This shaft carries drive from a belt pulley to a mitre gear inside the robot's wrist. Distances are along its axis from the wrist centre.

- Mitre gear: 10 to 23, bore 8, keyed 2 × 2 × 10.
- Ball bearings 8 × 16 × 5: at 23 to 28 and 59.5 to 64.5, pressed on from either end. The hub round them is bored 13 in between.
- Grease seal: lip on an 8 mm diameter, 65 to 70.
- Pulley: 11 wide, centred at 76, bore 8, same key.
- A cover's inside lies at 83.9. At the inner end, stay 8 clear of the wrist centre.

It turns at up to 5,600 rpm, with peaks of 0.8 N m and a belt pull of 100 N. Grease inside, dry air outside. 400 a year.

Everything on this shaft has an 8 mm bore, so it is an 8 mm shaft with one collar. The collar is 11 across, from 28 to 59.5; it sets the bearings' distance and turns 1 mm clear of the hub.

Both keyways are 10 long and 1.2 deep. One ends at 22.9, just before the inner bearing. The other starts at 71, so the seal's lip runs on an unbroken surface. The shaft ends at 82, under the cover.

The belt pulls 14 mm outside the outer bearing's middle: 1,400 N mm over 50 mm³ is 28 MPa. At 0.8 N m the key presses on its slot with 200 / 9.6 = 21 MPa. Plain C45 bears both without hardening.

The seal's lip asks for more. At 5,600 rpm it rubs at 2.3 m/s, which calls for 45 HRC, and plain C45 has less than 25. On plain steel the lip could wear a groove and let grease out to the belt. So the shaft is induction-hardened to at least 45 HRC from 65 to 70 before it is ground.

It is turned in collets, the keyways are milled, the seal's track is hardened, and the journals are ground to 8.005 for a light press in the bearings.

The part in build123d (millimetres):

```python
"""Pinion shaft."""

from typing import NamedTuple
from build123d import *

LEAD_IN = 0.5
TIGHT = 0.02  # at a bearing's rings
PITCH = {3: 0.5, 4: 0.7, 5: 0.8, 6: 1, 8: 1.25, 10: 1.5, 12: 1.75}
X = Vector(1, 0, 0)
Z = Vector(0, 0, 1)
SHAFT_BEARING = (8, 16, 5)  # 688


def facing(way, x=0, y=0, z=0):
    """The plane through a point that looks along way; on a wall, its own y is up."""
    return Plane((x, y, z), X if way.Z else Z.cross(way), way)


def disc(d):
    with BuildSketch() as sketch:
        Circle(d / 2)
    return sketch.sketch


def half_section(profile, edge=LEAD_IN):
    """The sketch of a turned piece from its corners (diameter, z), or (diameter, z, radius) if rounded. Square outer corners get a lead-in."""
    points = [Vector(p[0] / 2, p[1]) for p in profile]
    sense = sum(a.cross(b).Z for a, b in zip(points, points[1:] + points[:1]))
    with BuildSketch(Plane.XZ) as sketch:
        Polygon(*(points if sense > 0 else points[::-1]), align=None)
        for k, point in enumerate(points):
            before, after = point - points[k - 1], points[(k + 1) % len(points)] - point
            corner = sketch.vertices().sort_by_distance(point)[0]
            if len(profile[k]) > 2:
                fillet(corner, profile[k][2])
            elif edge and point.X and before.cross(after).Z * sense > 0 and abs(before.dot(after)) < 1e-6:
                chamfer(corner, min(edge, round(0.3 * min(before.length, after.length), 1)))
    return sketch.sketch


def drum(plane, profile):
    """A round body about the plane's normal."""
    with BuildPart() as body:
        revolve(half_section(profile, 0), Axis.Z)
    return plane * body.part


class Cut(NamedTuple):
    """A machined feature. Its plane lies at the mouth and looks out of the metal."""
    name: str
    kind: str  # face, pocket, contour, bore, seat, back, drill, ream or tap
    plane: Plane
    size: object  # a diameter, or the sketch of an outline
    depth: float = 0
    spots: tuple = ((0, 0),)
    over: float = 0  # metal over the plane that goes too
    fine: float = 0  # the pitch of a fine thread

    pitch = property(lambda c: c.fine or PITCH[c.size])


def cut_features(cuts):
    """Takes machined features out of the part that is being built."""
    for cut in cuts:
        places = [cut.plane.location * Pos(*spot) for spot in cut.spots]
        d, deep, top = cut.size, -cut.depth, cut.over
        if cut.kind == "contour":  # what lies outside the outline goes
            d = disc(2 * d.bounding_box().diagonal) - d
        if isinstance(d, Sketch):
            extrude([at * Pos(Z=deep) * d.face() for at in places], amount=top - deep, dir=cut.plane.z_dir, mode=Mode.SUBTRACT)
            continue
        wall = [(d, top), (d, deep)]
        if cut.kind == "seat":
            wall = [(d + 2 * LEAD_IN, 0), (d, -LEAD_IN), (d, deep)]
        if cut.kind == "tap":  # the tap drill goes two pitches further
            wall += [(d - cut.pitch, deep), (d - cut.pitch, deep - 2 * cut.pitch)]
        if cut.kind == "ream":  # and the drill before a reamer, a millimetre
            wall += [(d - 0.2, deep), (d - 0.2, deep - 1)]
        tool = drum(Plane.XY, [(0, top), *wall, (0, wall[-1][1])])
        with Locations(*places):
            add(tool, mode=Mode.SUBTRACT)


WRIST_BELT_W = 9
SHAFT_D = 8
SHAFT_KEY_W = 2
SHAFT_KEY_L = 10
KEYWAY_FLOOR = 2.8
CAP_Z = 70
BELT_Z = CAP_Z + 1.5
SHAFT_END = BELT_Z + WRIST_BELT_W + 1.5
MITRE_BACK = 23
SEAT_W = SHAFT_BEARING[2]
JOURNAL_D = SHAFT_D + TIGHT / 4
PINION_SEAL = (SHAFT_D, 16, 5)  # under it the shaft is induction-hardened to at least 45 HRC, then ground
PINION_OUTER_Z = CAP_Z - PINION_SEAL[2] - 0.5 - SEAT_W


def shaft_profile(low, high, *collar, tip=JOURNAL_D):
    return [(0, low), (tip, low), (tip, collar[0]), (11, collar[0]), (11, collar[1]), (JOURNAL_D, collar[1]), (JOURNAL_D, high), (0, high)]


def shaft_key_outline(length=SHAFT_KEY_L):
    with BuildSketch() as sketch:
        SlotOverall(length, SHAFT_KEY_W, rotation=90)
    return sketch.sketch


def keyways(*heights):
    return [Cut("keyways", "pocket", facing(X, KEYWAY_FLOOR), shaft_key_outline(), 0, [(0, z) for z in heights], 2)]


PULLEY_KEY_Z, MITRE_KEY_Z = BELT_Z + WRIST_BELT_W / 2, MITRE_BACK - SHAFT_KEY_L / 2 - 0.1
PINION_SHAFT = shaft_profile(10, SHAFT_END, MITRE_BACK + SEAT_W, PINION_OUTER_Z)
PINION_SHAFT_CUTS = keyways(MITRE_KEY_Z, PULLEY_KEY_Z)
profile = PINION_SHAFT
cuts = PINION_SHAFT_CUTS
edge = LEAD_IN

with BuildPart() as piece:
    revolve(half_section(profile, edge), Axis.Z)
    cut_features(cuts)

result = piece.part
```
